- Covers the lower half of an alternator's air inlet and keeps fingers out, to IP23.
- x runs rearward from the barrel's end face; angles are from horizontal, so 270° is straight down.
- The end bracket offers two rims of 218.5 mm radius, at x = 0 to 16 and 171.5 to 185.5 mm. The air enters between them.
- M5 threads sit in the rims at x = 8 and 178.5 mm, each at 190, 270 and 350°.
- One bracket arm, 48 mm wide, crosses the opening at 270°.
- The terminal box closes the upper half. Its sides end 9 mm below the shaft line.
- Air flow: an estimated 0.22 m³/s inward, with little resistance.
- Behind the opening, turning parts reach a radius of 85 mm.
- Site: dust, wind-blown rain, shaking at 25 and 50 Hz.
- Yearly number: 300.

The screen needs much open area, yet no gap that a finger passes. It is 1.5 mm DC01 sheet, slotted by laser while flat and then rolled to the bracket's 218.5 mm radius. The curve stiffens it, so it needs no frame.

There are 135 slots of 42 x 8 mm, in three rows of 45. IP2X excludes a 12.5 mm ball, and 8 mm is well below that. ISO 13857 asks for 20 mm behind such a slot; the turning parts are 218.5 - 85 = 133.5 mm away.

The slots open 135 x 42 x 8 = 45,400 mm², so the air enters at 0.22 / 0.045 = 4.9 m/s, and a little faster where the bottom arm covers some. They lie between x = 22 and 162 mm, clear of both rims.

The sheet spans 183 to 357° and ends about 2.5 mm under the box's sides. Six 5.5 mm holes meet the bracket's threads. Powder coat protects it from rain. The spray test is still to be done.

CAD program (build123d, mm):

```python
"""Inlet screen. The barrel's end face, the brief's x = 0, lies at x = 600 here, and the shaft line at y = 0, z = 650."""

from math import acos, cos, radians, sin, tan
from build123d import *

def polar(radius, angle, centre=(0, 0)):
    return (centre[0] + radius * cos(radians(angle)), centre[1] + radius * sin(radians(angle)))


AXIS_Z = 650  # height of the shaft line
AXIS = (0, AXIS_Z)
BARREL_END = 600
RING_D = 437
SHEET = 1.5
BOX_X = (402, 787)
BRACKET_END = BOX_X[1] - SHEET
INLET_ARC, INLET_SLOT = (183, 357), (42, 8)
INLET_SLOTS = [(x, 270 + 3.6 * k) for x in (643, 692, 741) for k in range(-22, 23)]
INLET_SCREWS = [(x, a) for x in (BARREL_END + 8, BRACKET_END - 7) for a in (190, 270, 350)]
ADD = Mode.ADD
CUT = Mode.SUBTRACT
X, Y, Z = Vector(1, 0, 0), Vector(0, 1, 0), Vector(0, 0, 1)


def across(axis, at):
    return {"X": Plane.YZ.offset(at), "Y": Plane.XZ.offset(-at), "Z": Plane.XY.offset(at)}[axis]


def way_of(axis):
    return {"X": X, "Y": Y, "Z": Z}[axis]


def rounded_edges(points, radii, closed):
    """Straights and tangent arcs through the corners."""
    points, count, corners = [Vector(p) for p in points], len(points), []
    for k, (p, r) in enumerate(zip(points, radii)):
        if not r or not closed and k in (0, count - 1):
            corners.append((p, None, p))
            continue
        a, b = (points[k - 1] - p).normalized(), (points[(k + 1) % count] - p).normalized()
        half = acos(a.dot(b)) / 2
        corners.append((p + a * (r / tan(half)), p + (a + b).normalized() * (r / sin(half) - r), p + b * (r / tan(half))))
    edges = []
    for k, (start, middle, end) in enumerate(corners):
        if middle is not None:
            edges.append(Edge.make_three_point_arc(start, middle, end))
        if closed or k < count - 1:
            straight = corners[(k + 1) % count][0] - end
            assert straight.dot(points[(k + 1) % count] - points[k]) > -1e-4, f"no room for the bend after {points[k]}"
            if straight.length > 1e-6:
                edges.append(Edge.make_line(end, end + straight))
    return edges


def outline(*corners):
    """A face through corners (u, v) or (u, v, radius)."""
    face = Face(Wire(rounded_edges([c[:2] for c in corners], [c[2] if len(c) > 2 else 0 for c in corners], True)))
    return face if face.normal_at().Z > 0 else -face


def rect(u0, u1, v0, v1, r=0):
    return outline((u0, v0, r), (u1, v0, r), (u1, v1, r), (u0, v1, r))


def centred(at, width, height, r=0):
    return rect(at[0] - width / 2, at[0] + width / 2, at[1] - height / 2, at[1] + height / 2, r)


def disc(d, at=(0, 0)):
    return Face(Wire.make_circle(d / 2, Plane.XY.shift_origin(at)))


def prism(axis, start, end, sections, mode=ADD, draft=0):
    """Extrudes sections along an axis; with draft they narrow towards the end."""
    sections = sections if isinstance(sections, list) else sections.faces()
    sketch = [across(axis, start) * s for s in sections]
    way = way_of(axis) * (1 if end > start else -1)
    extrude([s if s.normal_at().dot(way) > 0 else -s for s in sketch], abs(end - start), way, taper=draft, mode=mode)


CLEAR = {4: 4.5, 5: 5.5, 6: 6.6, 8: 9, 10: 11, 12: 13.5}


def about_axis(angle):
    """Turns a part drawn round the origin's x about the shaft line."""
    return Pos(0, *AXIS) * Rot(angle, 0, 0)


r = RING_D / 2
with BuildPart() as part:
    prism("X", BARREL_END, BRACKET_END, (disc(RING_D + 2 * SHEET, AXIS) - disc(RING_D, AXIS)) & outline(AXIS, polar(400, INLET_ARC[0], AXIS), (0, 0), polar(400, INLET_ARC[1], AXIS)))
    extrude([about_axis(a - 90) * Pos(x, 0, r - 3) * centred((0, 0), *INLET_SLOT) for x, a in INLET_SLOTS], 8, mode=CUT)
    extrude([about_axis(a - 90) * Pos(x, 0, r - 3) * disc(CLEAR[5]) for x, a in INLET_SCREWS], 8, mode=CUT)

result = part.part
```
